- Carries a lock's rocking release button, and holds down the key's locking tail.
- Datum: the lock's front face; x runs along the lock.
- Stands on a floor 18 mm deep in a 24.6 mm wide pocket. The floor ends at x = -33.5 over the middle 15 mm and at x = -30.3 beside it; from there on the pocket is 26.4 mm deep. There are two 2.5 mm pegs at x = -42.5, y = ±7, and an M3 x 8 screw from behind at x = -39 through a 0.5 mm washer and 2 mm of floor.
- That screw hole must not leak. A 4 x 1 mm O-ring is available.
- The button turns on a 3 mm pin at x = -30, 11.5 deep. Its legs are 17.7 mm apart inside, and its feet stop on a face 15 deep.
- Button spring: 8 mm outside, 0.7 wire, at x = -39.
- The tail swings in sideways, top face 21.4 deep, tip at x = -28, and pulls forwards with 165 N.
- The handle's barrel sweeps to x = -26.1.
- 100,000 a year.

Ears, spigot, nose and stop face all lie along one pull, which suits zinc die casting. The pin's hole is reamed 0.03 mm under size for a press fit.

The base is a 3 mm plate that ends at x = -26.5, clear of the barrel. A nose hangs from it to 0.4 mm above the tail and overlaps its tip by 1.5 mm. The nose is flat for 5 mm, and 10 degree ramps either side lead the tail under.

The pull tips the plate about its outer edge, so the screw sees 165 x 18.25 / 6.5 = 463 N, or 92 MPa in an M3, with 4.75 mm of thread engaged.

The thread ends blind inside the 6.1 mm spigot that centres the spring, so water has no way through. A 0.75 mm deep gland squeezes the O-ring by 25%. It is 5.95 mm wide and grips the ring, which therefore stays put during assembly.

The model, in FreeCAD:

```python
"""Carrier."""

import math

import FreeCAD as App
import Part
from FreeCAD import Vector

DRAFT = 1
CORE_DRAFT = 1.5
WALL = 2
PRESSED = -0.03
FLANGE_W = 36.8
BUTTON_BOX = -20
PEG_X = -42.5
PEG_Y = 7
PEG_D = 2.5
BARREL_END = -21.2
ROCK_X = -30
ROCK_Z = -11.5
ROCK_D = 3
CARRIER_BOTTOM, CARRIER_TOP, CARRIER_W, CARRIER_X = BUTTON_BOX + WALL, -15, 22.6, (-45.5, -26.5)
EAR_Y = 6.9
EAR_R = 3.3
EAR_T = 3.4
NOSE_X, NOSE_W, NOSE_LAND, NOSE_GAP, NOSE_RAMP = -29.9, 14, 5, 0.4, 10
SPRING_X, SPIGOT_D, SPIGOT_TOP, SPIGOT_DRILLED, SPIGOT_TAPPED = -39, 6.1, -9.4, 7, 6.3
GLAND_D = 5.95
GLAND_H = 0.75
PLUG_END = BARREL_END - 0.2


def span(x0, x1, width, r, z0, z1, y=0):
    """A rounded block from x0 to x1, with draft from z0 to z1."""
    y0, y1 = y - width / 2, y + width / 2
    centres = [(x1 - r, y1 - r), (x0 + r, y1 - r), (x0 + r, y0 + r), (x1 - r, y0 + r)]

    def outline(z, radius):
        arcs = [
            Part.makeCircle(radius, Vector(cx, cy, z), Vector(0, 0, 1), 90 * i, 90 * (i + 1))
            for i, (cx, cy) in enumerate(centres)
        ]
        edges = []
        for arc, following in zip(arcs, arcs[1:] + arcs[:1]):
            start = arc.valueAt(arc.LastParameter)
            end = following.valueAt(following.FirstParameter)
            edges += [arc, Part.makeLine(start, end)]
        return Part.Wire(edges)

    inset = abs(z1 - z0) * math.tan(math.radians(DRAFT))
    return Part.makeLoft([outline(z0, r), outline(z1, r - inset)], True, True)


def rod(d, z0, z1, x=0, angle=DRAFT):
    """A round boss or core with draft."""
    inset = (z1 - z0) * math.tan(math.radians(angle))
    return Part.makeCone(d / 2, d / 2 - inset, z1 - z0, Vector(x, 0, z0))


def round_top(shape, r):
    top = max(shape.Faces, key=lambda face: face.CenterOfMass.z)
    return shape.makeFillet(r, top.Edges)


def cross_hole(x, z, d):
    return Part.makeCylinder(d / 2, FLANGE_W, Vector(x, -FLANGE_W / 2, z), Vector(0, 1, 0))


def tapped_hole(x, z, d, pitch, drilled, tapped):
    """A blind thread that enters from behind at z."""
    core = (d - pitch) / 2
    points = [(0, 0), (d / 2, 0), (d / 2, tapped), (core, tapped), (core, drilled), (0, drilled + 0.6 * core), (0, 0)]
    profile = Part.Face(Part.makePolygon([Vector(x + px, 0, z + pz) for px, pz in points]))
    return profile.revolve(Vector(x, 0, z), Vector(0, 0, 1), 360)


def pegs(d):
    depth = CARRIER_TOP - CARRIER_BOTTOM
    inset = depth * math.tan(math.radians(CORE_DRAFT))
    return [
        Part.makeCone(d / 2, d / 2 - inset, depth, Vector(PEG_X, y, CARRIER_TOP), Vector(0, 0, -1))
        for y in (-PEG_Y, PEG_Y)
    ]


def nose():
    # the ramps lead the tail under the nose
    land, run = NOSE_LAND / 2, NOSE_W / 2
    rise = run * math.tan(math.radians(NOSE_RAMP))
    top = CARRIER_BOTTOM - PLUG_END
    points = [
        (-land, 0),
        (land, 0),
        (land + run, rise),
        (land + run, top),
        (-land - run, top),
        (-land - run, rise),
        (-land, 0),
    ]
    profile = Part.makePolygon([Vector(NOSE_X - 1, y, PLUG_END + NOSE_GAP + z) for y, z in points])
    ramps = Part.Face(profile).extrude(Vector(CARRIER_X[1] - NOSE_X + 2, 0, 0))
    return span(NOSE_X, CARRIER_X[1], NOSE_W, 1, CARRIER_BOTTOM, PLUG_END + NOSE_GAP).common(ramps)


def carrier_casting():
    """It bears the button's pin and spring, and the locked tail lies under its nose"""
    body = span(*CARRIER_X, CARRIER_W, 1.2, CARRIER_BOTTOM, CARRIER_TOP)
    body = body.cut(pegs(PEG_D + 0.3)).fuse(nose())
    for y in (-EAR_Y, EAR_Y):
        ear = span(ROCK_X - EAR_R, ROCK_X + EAR_R, EAR_T, 1.2, CARRIER_TOP, ROCK_Z + EAR_R, y)
        body = body.fuse(round_top(ear, 1))
    spigot = rod(SPIGOT_D, CARRIER_TOP, SPIGOT_TOP, SPRING_X, angle=6)
    body = body.fuse(round_top(spigot, 0.5))
    return body.cut(rod(GLAND_D, CARRIER_BOTTOM, CARRIER_BOTTOM + GLAND_H, SPRING_X))


result = (
    carrier_casting()
    .cut(tapped_hole(SPRING_X, CARRIER_BOTTOM, 3, 0.5, SPIGOT_DRILLED, SPIGOT_TAPPED))
    .cut(cross_hole(ROCK_X, ROCK_Z, ROCK_D + PRESSED))
    .removeSplitter()
)
Part.show(result)
```
